A robot vacuum's dustbin has a flat door for emptying, and the joint round the opening must hold 1 kPa of suction against dust. We make 50,000 a year.

The opening has a straight front edge of 224 mm, straight sides of 33 mm, and a rear edge that is an arc, 52 mm further back at its middle than at its ends. Round it runs a recessed seat 2.1 mm wide, open toward the door. Along the middle 168 mm of the front edge the seat has no outer wall: there it is the bare end of a 2 mm wall. With the door shut, its flat inner face is 1.4 mm from the seat.

Two light finger catches hold the door, so the seal may not push hard. The owner opens it every few days, and the seal must stay on the bin.

Light catches call for something soft, so the seal is foam. At 2 mm thick it is squeezed by 0.6 mm, or 30 %, when the door shuts. That takes up unevenness in two moulded parts without straining the catches.

The ring is 2 mm wide and follows the opening's edge, which leaves 0.1 mm to the seat's outer wall. In the middle of the front edge, where that wall is missing, the ring covers the full 2 mm and has to be laid flush by eye. It is cut in one piece from self-adhesive sheet with a steel-rule die. A strip laid round the corners would be cheaper in foam, but it has a joint that can leak, and a hand line would have to place it along an arc. The closed ring drops into the recess and sticks there, which leaves only the straight middle of the front edge to lay by hand.

The part in FreeCAD (millimetres):

```python
"""Door seal."""

import FreeCAD as App
import Part
from FreeCAD import Vector

CHAMBER_X, CHAMBER_Y = 112, (-67, -100, -152)  # front, shoulder, rear
DOOR_SEAL = (2, 2)


def chamber(out=0.0):
    front, shoulder, rear = CHAMBER_Y
    front_right = Vector(CHAMBER_X + out, front + out, 0)
    front_left = Vector(-CHAMBER_X - out, front + out, 0)
    shoulder_left = Vector(-CHAMBER_X - out, shoulder - 0.45 * out, 0)
    shoulder_right = Vector(CHAMBER_X + out, shoulder - 0.45 * out, 0)
    return Part.Face(Part.Wire([
        Part.LineSegment(front_right, front_left).toShape(),
        Part.LineSegment(front_left, shoulder_left).toShape(),
        Part.Arc(shoulder_left, Vector(0, rear - out, 0), shoulder_right).toShape(),
        Part.LineSegment(shoulder_right, front_right).toShape(),
    ]))


DOOR_SEAL_Y = (CHAMBER_Y[0] + CHAMBER_Y[2]) / 2

height = Vector(0, 0, DOOR_SEAL[1])
seal = chamber(DOOR_SEAL[0]).extrude(height).cut(chamber().extrude(height))

result = seal.translated(Vector(0, -DOOR_SEAL_Y, 0))
Part.show(result)
```
